Please design the screw that closes the oil port in each end of a track roller's shaft. There are two per roller, so 40,000 a year.

Measure outward from the port's sealing seat. The port is tapped M14 × 1.5 to a depth of 22 mm. The seat is 18.5 mm across and sunk 1 mm into the shaft's end; a copper washer, 14 × 18 × 1.5 mm, lies in it. The surrounding collar ends 10 mm out from the seat, and nothing may stand beyond it, because stones strike there. A socket can reach in along the axis.

The joint must hold 1 bar of air and keep gear oil in at up to 100 °C. It is tightened once, with thread locker, and should never need attention again.

Pressure is no issue: 1 bar on 18 mm is only 25 N. What matters is clamping the copper evenly with a low head. At 40,000 a year, cold heading in two blows with a rolled thread wastes little steel. The material is 23MnB4, hardened and tempered to 28 HRC.

A round collar, 18 mm across and 2 mm thick, covers the whole washer. On it stands a 13 mm hexagon, 4 mm high, for a socket. Washer and head together reach 7.5 mm from the seat, 2.5 mm inside the surrounding collar.

The shank is 17 mm long. Its first 1.5 mm, inside the washer, is left at the 13 mm blank size, so the thread does not run into the head. About 15 mm of thread engages, and the tip stops 6.5 mm short of the end of the tapping, so the head always seats first. Tightening is to 25 N m.

CAD program (OpenSCAD, mm):

```openscad
/*
Oil plug, along X, with its head towards +X, out of the shaft.

X = 0 is the underside of the plug's collar. It lies on the washer, 1.5 mm out from the port's sealing seat.
*/

$fn = 96;
eps = 0.01;

PLUG_AF = 13;
PLUG_HEX_H = 4;
PLUG_COLLAR_D = 18;
PLUG_COLLAR_T = 2;
PLUG_THREAD = 14;
PLUG_PITCH = 1.5;
PLUG_L = 17;
PLUG_FILLET = 0.3;  // neck's root and collar's underside
PLUG_RIM_FILLET = 0.8;  // collar's edge on the head's side

PLUG_H = PLUG_COLLAR_T + PLUG_HEX_H;
PLUG_CORNER_R = PLUG_AF / 2 / cos(30);
PLUG_NECK_R = (PLUG_THREAD - 0.65 * PLUG_PITCH) / 2;  // the blank on which the thread is rolled
PLUG_TIP_R = PLUG_AF / 2 - 0.3;
PLUG_CONE_R = 2 * PLUG_CORNER_R - PLUG_TIP_R;  // the chamfer cone, run out past the hexagon's corners

// points of a quarter circle about c, from angle a to angle b
function arc(c, r, a, b) =
    let (n = $fn / 4)
    [for (i = [0:n]) c + r * [cos(a + (b - a) * i / n), sin(a + (b - a) * i / n)]];

// profiles as [position along the axis, radius]
PLUG_COLLAR = concat(
    arc([-PLUG_FILLET, PLUG_NECK_R + PLUG_FILLET], PLUG_FILLET, -90, 0),
    arc([PLUG_FILLET, PLUG_COLLAR_D / 2 - PLUG_FILLET], PLUG_FILLET, 180, 90),
    arc([PLUG_COLLAR_T - PLUG_RIM_FILLET, PLUG_COLLAR_D / 2 - PLUG_RIM_FILLET], PLUG_RIM_FILLET, 90, 0),
    [[PLUG_COLLAR_T, 0]]
);
PLUG_HEAD = [[0, 0], [0, PLUG_CONE_R], [PLUG_H - 2 * 0.7, PLUG_CONE_R], [PLUG_H, PLUG_TIP_R], [PLUG_H, 0]];
PLUG_SHANK = [[-PLUG_L, 0], [-PLUG_L, PLUG_THREAD / 2], [-PLUG_PITCH, PLUG_THREAD / 2], [-PLUG_PITCH, PLUG_NECK_R]];

module revolve(profile) {
    rotate_extrude()
        polygon([for (p = profile) [p[1], p[0]]]);
}

// shank and collar, with the collar's edges and the neck's root rounded
module plug() {
    revolve(concat(PLUG_SHANK, PLUG_COLLAR));
}

// hexagon with its corners chamfered by a cone
module head() {
    intersection() {
        translate([0, 0, PLUG_COLLAR_T - eps])
            cylinder(r = PLUG_CORNER_R, h = PLUG_HEX_H + 2 * eps, $fn = 6);
        revolve(PLUG_HEAD);
    }
}

// turn the plug's axis from Z to X
rotate([90, 0, 90])
    union() {
        plug();
        head();
    }
```
